A robot vacuum's fan stands beside its dust bin and sucks from below. This piece leads the air from the bin to the fan. Datum: the fan's axis on the chassis floor; x rearward, y toward the bin, in mm.

- Bin outlet: x -14 to 16, z 4.2 to 16.5, in a wall at y 36.5. A 4 mm foam ring goes before it and needs squeezing by a quarter or more.
- Fan: inlet 26 across, facing down at z 23. A 3 mm foam ring under it needs the same squeeze.
- The chassis floor may form the bottom. A rim on it, 2.5 high, has its outside at radius 19.1 round the axis, then runs straight at x ±19.1 to y 31.9.
- Fan bosses, 6 across, stand at (-33.2, -4.5), (26, 25.5) and (-5, -36).
- Suction reaches 6,500 Pa. Leaks cost cleaning power.
- 300,000 a year.

I use the chassis floor as the duct's bottom. The piece is then an open hood that leaves its mould easily, and only the mouth in its side needs a slide.

The hood is ABS with 1.8 mm walls. They fit over the rim with 0.1 mm of gap, which cement fills, so that joint can't leak. The roof lies at z 21 and the mouth's face at y 33.8. That squeezes the two foam rings to 2 and about 2.8 mm.

The mouth matches the bin's outlet, 30 x 12.3 mm, or about 370 mm². Inside, the channel is 38 mm wide and 19 mm high, and the eye in the roof has 530 mm². So the air is never throttled after the mouth. The inner corners under the roof are rounded by 0.9 mm, which spares the plastic a sharp notch but doesn't guide the air: it turns upward round the eye's square edge.

At 6,500 Pa the flat roof is bent with about 0.0065 x 38.4² / (2 x 1.8²) = 1.5 MPa, which is harmless.

CAD program (OpenSCAD, mm):

```openscad
/*
Fan duct. Is cemented over a spigot on the floor and leads from the bin's outlet to the fan's eye.

Drawn in the robot's coordinates: the brief's datum lies at (FAN_X, FAN_Y, FLOOR_Z) = (78, -88, 16), and the axes point the same way.
*/

$fn = 96;

FLOOR = 3;
THIN = 1.8;
DRAFT = 0.6;
THIN_COVE = 0.9;
BELLY_Z = 13;
FLOOR_Z = BELLY_Z + FLOOR;
BIN_OUTLET = [64, 94, 20.2, 32.5];
FAN_X = 78;
FAN_Y = -88;
FAN_INLET_R = 13;
PLENUM_R = 21;
PLENUM_Z = 37;
PLENUM_MOUTH_Y = -54.2;

COVE_STEPS = 16;
eps = 0.01;


module rect(x0, x1, y0, y1, r) {
    translate([x0 + r, y0 + r])
        offset(r = r)
            square([x1 - x0 - 2 * r, y1 - y0 - 2 * r]);
}


// A round post of radius r at z = 0 that narrows by the draft up to z = h, where its edge is rounded.
// It reaches below z = 0 by the given depth.
module tub(r, h, cove, below = 0) {
    cove_x = r - (h - cove) * tan(DRAFT) - cove / cos(DRAFT);
    rotate_extrude()
        polygon(concat(
            [[0, -below], [r + below * tan(DRAFT), -below]],
            [for (i = [0 : COVE_STEPS])
                let (a = DRAFT + (90 - DRAFT) * i / COVE_STEPS)
                [cove_x + cove * cos(a), h - cove + cove * sin(a)]],
            [[0, h]]
        ));
}


// A sketch in (x, z), extruded from y0 to y1.
module along_y(y0, y1) {
    translate([0, y1, 0])
        rotate([90, 0, 0])
            linear_extrude(height = y1 - y0)
                children();
}


// The round end about the fan and the two corners at the mouth span the whole body.
module plenum(inset, z0, below = 0) {
    x0 = FAN_X - PLENUM_R + inset;
    x1 = FAN_X + PLENUM_R - inset;
    y = PLENUM_MOUTH_Y - inset;
    r = max(3 - inset, 0.5);
    h = PLENUM_Z - inset - z0;
    cove = THIN_COVE + (THIN - inset) / 3;

    hull() {
        translate([FAN_X, FAN_Y, z0])
            tub(PLENUM_R - inset, h, cove, below);
        for (x = [x0 + r, x1 - r])
            translate([x, y - r, z0])
                tub(r, h, cove, below);
    }
}


difference() {
    plenum(0, FLOOR_Z);

    plenum(THIN, FLOOR_Z, eps);

    // The fan's eye
    translate([FAN_X, FAN_Y, PLENUM_Z - 3])
        cylinder(r = FAN_INLET_R, h = 50 - (PLENUM_Z - 3));

    // The bin's outlet
    along_y(PLENUM_MOUTH_Y - 3, PLENUM_MOUTH_Y + 1)
        rect(BIN_OUTLET[0], BIN_OUTLET[1], BIN_OUTLET[2], BIN_OUTLET[3], 2);
}
```
